All electrics of a pool cleaner live in one dry housing, 3 m under water, 20,000 a year. From the pump's axis and the cover's joint face (z up, y forward), it holds two gear motors, 36 mm across, on a common axis at y −46, z −21, reaching from x ±114 inward to ±10, with brackets screwed down at x ±127, 14 mm either side of that axis, z −7, and centred by 19 mm noses that reach out to x ±139, in line with the bearings; their shafts leave through a 12 × 21 × 5 bearing from x ±139.5 and two 12 × 22 × 7 seals, and 28 mm holes in the side plates at x ±150 centre on it; a 60 mm pump motor, whose ears reach 42.5 mm from its axis, hangs from the cover down to z −102. A 78 × 38 mm board, with screws at 70 × 30, lies at (x 77, y −19.5, z −87), chassis seats lie at (±104, −19) and (±26, 28), z −109, and apart from the shafts' exits the room ends at x ±147 and y −84.

Glass-filled PP takes up almost no water, stands chlorine and stays stiff, so a 3 mm wall suits 0.3 bar. Injection moulding gives me one piece with a single open joint, at the top.

The inside follows its contents: a trough for the gear motors, a deeper bay below and ahead of it for the board, and a round well of 45 mm radius for the pump motor. Empty corners would only add wall, and lift too low down.

The flange is 4.5 mm thick. Its groove, 3.9 wide and 2.3 deep, squeezes a 3 mm O-ring by 23%, and 14 screw bosses stand outside the groove, so no cover screw enters the dry space.

Each gear motor's shaft leaves through a snout. Bearing and seals sit in one line of bores, and the snout's outside, just under 28 mm, centres in the side plate; that keeps shaft and wheel gear at their distance. Crush ribs grip the bearing. Two slides form the snouts, and the rest draws straight. Saddles carry the motors' tails.

The part in build123d (millimetres):

```python
"""Motor box. x runs across, y forward, z up; the pump's axis stands at x = 0, y = -70, and the cover's joint face lies at z = 129."""

import math
from build123d import *

WALL = 3
DRAFT = 0.6  # usual draft of mouldings, degrees
SIDES = (1, -1)
X, Y, Z = Vector(1, 0, 0), Vector(0, 1, 0), Vector(0, 0, 1)
SMALL, MID, LARGE = 2.9, 3.5, 4.2  # thread-forming screws, ISO 7049
LEAD_IN = 0.5
TRACK_BAND = 4
RIB_H = 3.5
PITCH = 11.4
WHEEL_TEETH = 38
IDLER_TEETH = 22
WHEEL_PITCH_R, IDLER_PITCH_R = (PITCH * n / math.tau for n in (WHEEL_TEETH, IDLER_TEETH))
WHEEL_R = WHEEL_PITCH_R - TRACK_BAND / 2
WHEEL_Y = -144
WHEEL_Z = WHEEL_R + TRACK_BAND + RIB_H
MODULE = 2
RING_TEETH, PINION_TEETH, BRUSH_TEETH = 60, 16, 20
PINION_ANGLE = 50  # above the horizontal, forward from the drive wheel's axis
PINION_CD, BRUSH_CD = (MODULE * (RING_TEETH - n) / 2 for n in (PINION_TEETH, BRUSH_TEETH))
MOTOR_Y = WHEEL_Y + PINION_CD * math.cos(math.radians(PINION_ANGLE))
MOTOR_Z = WHEEL_Z + PINION_CD * math.sin(math.radians(PINION_ANGLE))
BOX_FEET = [(s * x, y) for x, y in ((104, -89), (26, -42)) for s in SIDES]
PUMP_Y = -70
BOX_X, BOX_REAR, BOX_FRONT, BOX_TOP, BOX_Z = 136, -137, -68, 129, 20
WELL_R, BAY_X, BAY_REAR = 45, 118, -110
FLANGE_W = 14.5
FLANGE_T = 4.5
FLANGE_X = 144.5
GASKET_OFF = 4
GROOVE_W = 3.9
GROOVE_DEPTH = 2.3
BOLT_OFF = 10.5
END_RIB_X, CORNER_OFF = 139.5, 7.5  # the cover's end ribs lie over the O-ring, in line with the corner screws
BOX_SCREWS = [(s * x, y) for s in SIDES for x, y in (
    *[(x, BOX_REAR - BOLT_OFF) for x in (28, 84)], (85, BOX_FRONT + BOLT_OFF), (END_RIB_X, BOX_REAR - CORNER_OFF), (END_RIB_X, BOX_FRONT + CORNER_OFF),
    *[((WELL_R + BOLT_OFF) * math.sin(a), PUMP_Y + (WELL_R + BOLT_OFF) * math.cos(a)) for a in map(math.radians, (20, 60))])]
MOTOR_X = 114
GEARBOX_D = 36
GEARBOX_L = 33
CAN_L = 57
TAB_Z = 14
TAB_OFF = 14
TAB_HOLE = 13
NOSE_D = 19
BEARING_X, BEARING, DRIVE_SEAL, SNOUT_D, SNOUT_END = 139.5, (12, 21, 5), (12, 22, 7), 28, 159.5  # bearing 6801
SEAL_TIGHT = 0.1  # at the mouth of a shaft seal's bore; the draft adds to it
BOARD_AT = (77, -89.5, 42)
BOARD_HOLES = (70, 30)


def frame_at(at, way, across=None):
    """A plane at a point, with its z along way."""
    return Plane(origin=at, z_dir=way, x_dir=across or (Y if abs(Vector(way).normalized().X) > 0.9 else X))


def outline(points):
    """A flat face through points (u, v), or (u, v, corner radius)."""
    area = sum(a[0] * b[1] - b[0] * a[1] for a, b in zip(points, [*points[1:], points[0]]))
    with BuildSketch() as sketch:
        Polygon(*[p[:2] for p in (points if area > 0 else points[::-1])], align=None)
        for u, v, *radius in points:
            if radius:
                fillet(sketch.vertices().sort_by_distance((u, v, 0))[0], radius[0])
    return sketch.face()


def oblong(u0, u1, v0, v1, *radius):
    return [(u0, v0, *radius), (u1, v0, *radius), (u1, v1, *radius), (u0, v1, *radius)]


def pad(shape, start, end, axis="z", draft=0, mode=Mode.ADD):
    """Extrudes an outline or sketch along an axis; with draft it narrows toward the end."""
    plane, sign = {"x": (Plane.YZ, 1), "y": (Plane.XZ, -1), "z": (Plane.XY, 1)}[axis]
    way = plane.z_dir * math.copysign(1, sign * (end - start))
    faces = [plane.offset(sign * start) * f for f in (outline(shape) if isinstance(shape, list) else shape).faces()]
    extrude([f if f.normal_at().dot(way) > 0 else -f for f in faces], abs(end - start), taper=draft, mode=mode)


def rod(at, way, d, length, draft=0, mode=Mode.ADD):
    """A round pin from a point along a way; with draft it narrows, with negative draft it widens."""
    with Locations(frame_at(at, way)):
        if draft:
            Cone(d / 2, d / 2 - length * math.tan(math.radians(draft)), length, align=(Align.CENTER, Align.CENTER, Align.MIN), mode=mode)
        else:
            Cylinder(d / 2, length, align=(Align.CENTER, Align.CENTER, Align.MIN), mode=mode)


def hole(at, way, d, length, draft=0):
    rod(at, way, d, length, draft, Mode.SUBTRACT)


def turned(profile, at=(0, 0, 0), way=Z, mode=Mode.ADD):
    """Revolves a profile of (radius, height) about a way."""
    revolve(frame_at(at, way) * (Plane.XZ * outline(profile)), Axis(at, way), mode=mode)


def pilot(screw):
    return round(0.8 * screw, 1)


def boss(mouth, way, screw, length, depth):
    """A screw boss from its mouth into the piece, with its pilot hole and lead-in."""
    rod(mouth, way, 2.2 * screw, length, -DRAFT)
    pilot_hole(mouth, way, screw, depth)


def pilot_hole(mouth, way, screw, depth):
    r = pilot(screw) / 2
    turned([(0, 0), (r + 0.4, 0), (r + 0.02, 0.6), (r + 0.02 - lean(depth), depth), (0, depth)], mouth, way, Mode.SUBTRACT)


def ribbed_seat(mouth, way, d, depth):
    """A drafted bore whose six straight crush ribs grip a part of the diameter d."""
    with BuildPart() as seat:
        rod((0, 0, 0), Z, d + 0.55, depth, DRAFT)
        with PolarLocations(0, 3, angular_range=180):
            Box(2 * d, 1.8, 3 * depth, mode=Mode.SUBTRACT)
        turned([(0, 0), (d / 2 + 0.3, 0), (d / 2 - 0.1, 0.6), (d / 2 - 0.1, depth), (0, depth)])
    add(Location(frame_at(mouth, way)) * seat.part, mode=Mode.SUBTRACT)


def lean(length, draft=DRAFT):
    return length * math.tan(math.radians(draft))


def box_plan(out):
    """The mouth of the motor box, grown by out."""
    with BuildSketch() as plan:
        add(outline(oblong(-BOX_X - out, BOX_X + out, BOX_REAR - out, BOX_FRONT + out, 6 + out)))
        with Locations(Location((0, PUMP_Y), -90)):
            Circle(WELL_R + out)
        fillet([v for v in plan.vertices() if abs(v.X) < WELL_R + out + 1], 18 - out)
    return plan.face()


def flange_plan():
    with BuildSketch() as plan:
        add(box_plan(FLANGE_W))
        add(outline(oblong(-FLANGE_X, FLANGE_X, -200, 0)), mode=Mode.INTERSECT)
    return plan.face()


def box_body(out, top=BOX_TOP):
    """The room in the motor box, grown by out: a trough for the gear motors over a bay for the board, and the pump motor's well."""
    r = MOTOR_Y - BOX_REAR + out
    shelf, floor = MOTOR_Z - r, BOX_Z + WALL - out
    with BuildPart() as levels:
        pad([(BOX_REAR - out - 0.2, top + 1), (BOX_REAR - out + 0.4, shelf, r - 1), (0, shelf), (0, top + 1)], -150, 150, "x")
        pad(oblong(-BAY_X - out - 0.6, BAY_X + out + 0.6, BAY_REAR - out - 0.6, 0, 2 + out), shelf + 1, floor, draft=DRAFT)
    with BuildPart() as body:
        pad(box_plan(out + lean(top - BOX_TOP)), top, 0, draft=DRAFT)
        add(levels.part, mode=Mode.INTERSECT)
    return body.part


def board_screws():
    return [(BOARD_AT[0] + s * BOARD_HOLES[0] / 2, BOARD_AT[1] + e * BOARD_HOLES[1] / 2) for s in SIDES for e in SIDES]


floor, shelf = BOX_Z + WALL, MOTOR_Z - (MOTOR_Y - BOX_REAR)
with BuildPart() as groove:
    pad(box_plan(GASKET_OFF + GROOVE_W / 2), BOX_TOP - GROOVE_DEPTH, BOX_TOP + 1)
    pad(box_plan(GASKET_OFF - GROOVE_W / 2), BOX_TOP - GROOVE_DEPTH, BOX_TOP + 1, mode=Mode.SUBTRACT)
with BuildPart() as inside:
    for s in SIDES:
        for e in SIDES:
            boss((s * (MOTOR_X + TAB_HOLE), MOTOR_Y + e * TAB_OFF, MOTOR_Z + TAB_Z), -Z, MID, 42, 14)
        x = s * (MOTOR_X - GEARBOX_L - CAN_L + 8)  # saddle under the motor's tail
        pad(oblong(x - 1.2, x + 1.2, BOX_REAR - 3, BAY_REAR - 1), shelf - 2, MOTOR_Z - 8, draft=DRAFT)
        hole((x - 3, MOTOR_Y, MOTOR_Z), X, GEARBOX_D + 0.3, 6)
    add(box_body(WALL / 2), mode=Mode.INTERSECT)
with BuildPart() as box:
    add(box_body(WALL))
    pad(flange_plan(), BOX_TOP - FLANGE_T, BOX_TOP)
    for s in SIDES:
        rod((s * SNOUT_END, MOTOR_Y, MOTOR_Z), X * -s, SNOUT_D - 0.4, SNOUT_END - BOX_X - 1, -0.5)
    add(box_body(0, BOX_TOP + 1), mode=Mode.SUBTRACT)
    add(groove.part, mode=Mode.SUBTRACT)
    add(inside.part)
    seals, r, nose = BEARING_X + BEARING[2] + 0.5, (DRIVE_SEAL[1] - SEAL_TIGHT) / 2, NOSE_D / 2
    for s in SIDES:
        turned([(0, BOX_X - 2), (nose, BOX_X - 2), (nose, seals), (r - lean(2 * DRIVE_SEAL[2], 0.5), seals), (r, SNOUT_END - LEAD_IN), (r + 0.4, SNOUT_END),
                (0, SNOUT_END)], (0, MOTOR_Y, MOTOR_Z), X * s, Mode.SUBTRACT)
        ribbed_seat((s * seals, MOTOR_Y, MOTOR_Z), X * -s, BEARING[1], seals - BEARING_X)
        for e in SIDES:  # cores out the brackets' posts from below
            hole((s * (MOTOR_X + TAB_HOLE), MOTOR_Y + e * TAB_OFF, MOTOR_Z + TAB_Z - 17), -Z, 3.8, 30, -1)
    for x, y in BOX_SCREWS:
        rod((x, y, BOX_TOP - 1), -Z, 2.2 * MID, 14.5, DRAFT)
        pilot_hole((x, y, BOX_TOP), -Z, MID, 13.5)
    for x, y in BOX_FEET:
        rod((x, y, BOX_Z + 1), Z, 2.2 * LARGE, 17, DRAFT)
        pilot_hole((x, y, BOX_Z), Z, LARGE, 15)
    for x, y in board_screws():
        boss((x, y, BOARD_AT[2]), -Z, SMALL, BOARD_AT[2] - floor + 1, BOARD_AT[2] - floor - 1)

result = box.part
```
